In a marble machine, balls roll down a conical spiral of 5 × 3 mm wooden strip. One upright plate holds every turn at its height. Take x from the spiral's middle and z from the desk.

- On the right the strip crosses the plate five times, first with its outer edge at x 38 and underside at z 70, then stepping about 5.5 mm in and 7.8 mm down.
- On the left, five from x −34 and z 67, stepping about 5.2 mm in and 7.8 mm down.
- At the two highest crossings its outer edge is notched back to x 35.7 and −32.5.
- Its free inner end crosses once more on the right, with its outer edge at x 10.5, and must touch nothing.
- The strip is springy, must not lift, and goes in from above by hand.
- 9.525 mm balls drop through the middle onto a rail, 16 mm wide, with its underside at z 21.5.
- The 3 mm base has slots 18.0 and 14.0 mm long, 3.2 wide with crush ribs 2.8 apart, at x −21.2 and 20.8.
- Dry room; 3,000 a year.

The ten crossings that rest on the plate form two staircases, so the plate is a stepped V, laser-cut from 3 mm MDF. Each tread takes the underside of one turn, and each riser below the top pair stands 0.3 mm outside its edge.

To keep the strip down, each of those risers has a nib that sticks out 0.8 mm, starting 0.3 mm above the turn. It overlaps the strip by 0.5 mm, little enough for a turn to be worked past it by hand. The top turn has no nib: its notches fit between two posts about 7 mm wide, and glue at the strip's upper end keeps it down.

The throat between the lowest steps is 22 mm wide, more than twice the ball, and clears the strip's free end by about 0.5 mm. Below it, a saddle 16.2 mm wide at z 21.5 seats the rail with 0.2 mm for glue.

Two tabs, 18.2 and 14.2 mm long, press into the base. Their unequal lengths stop the plate from going in back to front, which would put the steps at the wrong heights.

The model, in build123d:

```python
"""Spiral frame. The plate is drawn lying flat: its y is the height z above the desk. The spiral's own points keep z upward."""

from math import cos, degrees, log, pi, radians, sin, tan
from build123d import *

T = 3
LEAD_IN = 0.5  # chamfer on the tabs
GLUE_GAP = 0.2  # play of a rail in its slot
INNER_Y = 41.8
TABS = ((-21.2, 18.2), (20.8, 14.2))  # middle and length; unequal, so that a frame fits one way only
TOP_SILL = 72.9
SPIRAL_X, SPIRAL_Y = 0, -3  # its axis at the last step
SPIRAL_BANK = 0.9  # the strip falls outward by this share of its gradient, which keeps a ball on it
SPIRAL_R0, SPIRAL_PITCH, STRIP_W = 5.2, 5.35, 5  # outer edge at angle 0, growth a turn, width
SPIRAL_TIP, LAST_STEP, SPIRAL_TOP = 230, 540, 2160
END_W, END_FROM, END_TO = 4, 500, 370  # the last turn narrows to this, so that its ledge runs out under the ball
DIP_AT, DIP_SLANT, DIP = 450, -25, 11  # and it dips, so that no ball comes to rest before that
TIP_W, TIP_FROM, TIP_PLAY = 1.6, 280, 0.2  # the tip's outer edge is eased, to lie clear inside the next turn
SPIRAL_Z, SPIRAL_DROP, SPIRAL_TILT = 37.2, 7.75, 0.5  # height at the last step, fall a turn, half the height of the left side over the right
POST_LEFT, POST_RIGHT = (-39.4, -32.6), (42.7, 35.8)  # outer and inner edge
KNEE_Z, HEEL_LEFT, HEEL_RIGHT = 31.5, -34.2, 31.4
STEP_PLAY = 0.3
NIB, NIB_H = 0.8, 2.4  # the catch over each turn
OPENING_W, OPENING_Z, OPENING_H = 38.6, 25.7, 7.2
THROAT = 11  # half width under the last steps
SADDLE_Z = 21.5  # seat of the bottom rail, so low that a ball at the rail's end passes under the spiral's tip
RAIL_W = 16
TOP_RAIL_SLOPE = 6
DIAMOND_AT = 1887  # angle on the spiral where a small spacer, the diamond, carries the top rail, which brings the balls
SEAT_SPAN, SEAT_BLEND = 13, 25  # degrees each way that the strip lies parallel to the top rail there, and twists back


def polar(radius, angle, centre=(0, 0)):
    return Vector(centre[0] + radius * cos(radians(angle)), centre[1] + radius * sin(radians(angle)))


def tab(x, length):
    """A tab that goes down through the base, with a lead-in at each end."""
    with BuildSketch(mode=Mode.PRIVATE) as tongue:
        with Locations((x, T / 2)):
            Rectangle(length, T)
        chamfer(tongue.vertices().group_by(Axis.Y)[0], LEAD_IN)
    return tongue.sketch


def coil_radius(angle):
    """Of the strip's outer edge."""
    return SPIRAL_R0 + SPIRAL_PITCH * angle / 360


def ease(share):
    """From 0 to 1, without a kink at either end."""
    share = min(max(share, 0), 1)
    return share**2 * (3 - 2 * share)


def coil_point(angle, inset):
    """A point half way through the sheet, so far in from the strip's outer edge.

    Past the last step the strip runs flat, and dips once more. Under the diamond it lies parallel to the top rail.
    """
    radius, middle = coil_radius(angle) - inset, coil_radius(max(angle, LAST_STEP)) - STRIP_W / 2
    share = radius / middle
    turn = radians(angle - LAST_STEP)
    climb, out = (turn, share) if turn > 0 else (sin(turn) * share, cos(turn) * share)
    rise = SPIRAL_DROP / (2 * pi) * (climb - SPIRAL_BANK * (out - 1))
    if angle < DIP_AT + 45:
        past = (polar(radius, angle) - polar(coil_radius(DIP_AT) - STRIP_W / 2, DIP_AT)).dot(polar(1, DIP_AT - 90 + DIP_SLANT))
        rise -= tan(radians(DIP)) * max(past, 0)
    centre = (SPIRAL_X + SPIRAL_DROP * SPIRAL_TILT / SPIRAL_PITCH * log(middle / (coil_radius(LAST_STEP) - STRIP_W / 2)), SPIRAL_Y)  # the cone leans with its turns
    point = polar(radius, angle, centre) + Vector(0, 0, SPIRAL_Z + rise - SPIRAL_TILT * cos(radians(angle)) * share)
    seat_z = TOP_SILL + (point.Y - INNER_Y) * tan(radians(TOP_RAIL_SLOPE)) - (T + T / 2) / cos(radians(TOP_RAIL_SLOPE))
    return point + Vector(0, 0, seat_z - point.Z) * ease(1 - (abs(angle - DIAMOND_AT) - SEAT_SPAN) / SEAT_BLEND)


def coil_section(angle):
    """The plane across the strip (x outward, y up, z inward along the strip) and its width there."""
    narrow, point = ease((END_FROM - angle) / (END_FROM - END_TO)), max((TIP_FROM - angle) / (TIP_FROM - SPIRAL_TIP), 0)
    width = STRIP_W - (STRIP_W - END_W) * narrow - (END_W - TIP_W) * point**2
    outer, inner = coil_point(angle, TIP_PLAY * narrow), coil_point(angle, width)
    up = (outer - inner).cross(coil_point(angle + 0.5, width / 2) - coil_point(angle - 0.5, width / 2))
    return Plane((outer + inner) / 2, outer - inner, (outer - inner).cross(up)), width - TIP_PLAY * narrow


def seat(angle):
    """Where the turn at that angle crosses the spiral frame: how far out it reaches, its lowest underside and the top of its outer edge."""
    side = round(cos(radians(angle)))
    crossing = [angle + side * degrees((y - SPIRAL_Y) / (coil_radius(angle) - STRIP_W / 2)) for y in (-T / 2, T / 2)]
    corners = [[plane.from_local_coords((x * width / 2, y * T / 2)) for plane, width in map(coil_section, crossing)] for x, y in ((1, -1), (-1, -1), (1, 1))]
    return round(max(abs(p.X) for p in corners[0] + corners[2]), 1), round(min(p.Z for p in corners[0] + corners[1]), 2), round(max(p.Z for p in corners[2]), 1)


def stair(post, top_angle):
    """One side of the V, from the post's top down to the rail opening; each riser has a nib that keeps its turn down."""
    side = 1 if post[0] > 0 else -1
    _, tread, top = seat(top_angle)
    points = [(post[0], KNEE_Z), (post[0], top), (post[1], top), (post[1], tread)]
    for angle in range(top_angle - 360, LAST_STEP - 1, -360):
        reach, below, top = seat(angle)
        riser, under = side * (reach + STEP_PLAY), top + STEP_PLAY
        points += [(riser, tread), (riser, under + NIB_H), (riser - side * NIB, under + NIB), (riser - side * NIB, under), (riser, under), (riser, below)]
        tread = below
    return points + [(side * THROAT, tread), (side * THROAT, OPENING_Z)]


with BuildPart() as frame:
    with BuildSketch():
        Polygon((HEEL_LEFT, T), (HEEL_RIGHT, T), *stair(POST_RIGHT, SPIRAL_TOP), *reversed(stair(POST_LEFT, SPIRAL_TOP - 180)), align=None)
        for x, length in TABS:
            add(tab(x, length))
        for z, width, height in ((OPENING_Z, OPENING_W, OPENING_H), (SADDLE_Z, RAIL_W + GLUE_GAP, OPENING_H)):
            with Locations((0, z)):
                Rectangle(width, height, align=(Align.CENTER, Align.MIN), mode=Mode.SUBTRACT)
    extrude(amount=T)

result = frame.part
```
